In a bendable cable band made of hinged links, slack must not creep along and gather in one place. At every sixth link something has to hold all six cables to the link. It sits against a rigid cross wall, in a rectangular room of about 20.4 x 79.3 mm with 0.6 mm corners. The cables lie in one row on the room's centreline: four of 9.5 mm at ±7.5 and ±22.5 mm from the middle, and two of 5.7 mm at ±34.5 mm. Their sheaths are soft polyolefin and cross-linked insulation, which must not chafe. The piece is threaded over the bare cable ends during assembly. With eight in each band, 40,000 are needed a year.

Holding without chafing means rubber, and a flat shape lets one die stroke do everything. I cut it from 3 mm EPDM sheet on a steel-rule die, outline and six holes together, so the holes stay true to the edge and no mould is needed.

The outline is 20.8 x 79.7 mm, about 0.4 mm over the room each way, so the piece stays where it is pressed. Its 2 mm corners keep clear of the room's tighter ones.

The holes are 9.0 and 5.2 mm, each 0.5 mm under its cable. That grips the sheath, yet still lets the piece be drawn along the cables with a lubricant. The narrowest strip of rubber, outside each end hole, is 39.85 - 34.5 - 2.6 = 2.75 mm.

The model, in build123d:

```python
"""Comb grommet. Pressed into a link's neck, it grips all six cables, so that they neither creep along the band nor chafe in the combs"""

from build123d import *

HEIGHT = 92
PLAY = 0.25
SIDES = (1, -1)


def pair(x, z):
    return [(x, side * z) for side in SIDES]


WAY_PITCH = 15
WAYS = [WAY_PITCH * k for k in (1.5, 0.5, -0.5, -1.5)]
CABLE_D = 9.5  # over its shrunk-on polyolefin sheath
EARTH_D, EARTH_Z = 5.7, 34.5  # 2 x 10 mm2 of fine tinned strands in XLPE
GROMMET_T, GROMMET_R, GROMMET_GRIP, GROMMET_FIT = 3, 2, 0.5, 0.2  # six-way grommets, and their squeeze on the cables and in a link's neck
NECK_WALL = 1.2
NECK_DEPTH = 23
PIN_WALL, EYE_WALL = 3, 3  # top and bottom of rib and neck
PIN_L = PIN_WALL + PLAY + EYE_WALL


def across(x):
    """The plane across the run: sketch x is y, sketch y is z."""
    return Plane.YZ.offset(x)


def cable_ways(play, y=0, earth=EARTH_Z):
    """A hole for each of the six cables, larger than it by play"""
    with BuildSketch(across(0)) as holes:
        with Locations([(y, z) for z in WAYS]):
            Circle((CABLE_D + play) / 2)
        with Locations(pair(0, earth)):
            Circle((EARTH_D + play) / 2)
    return holes.sketch


with BuildPart() as grommet:
    with BuildSketch(across(0)):
        RectangleRounded(NECK_DEPTH - 2 * NECK_WALL + GROMMET_FIT, HEIGHT - 2 * PIN_L + GROMMET_FIT, GROMMET_R)
    extrude(amount=GROMMET_T)
    extrude(cable_ways(-GROMMET_GRIP), GROMMET_T, mode=Mode.SUBTRACT)

result = grommet.part
```
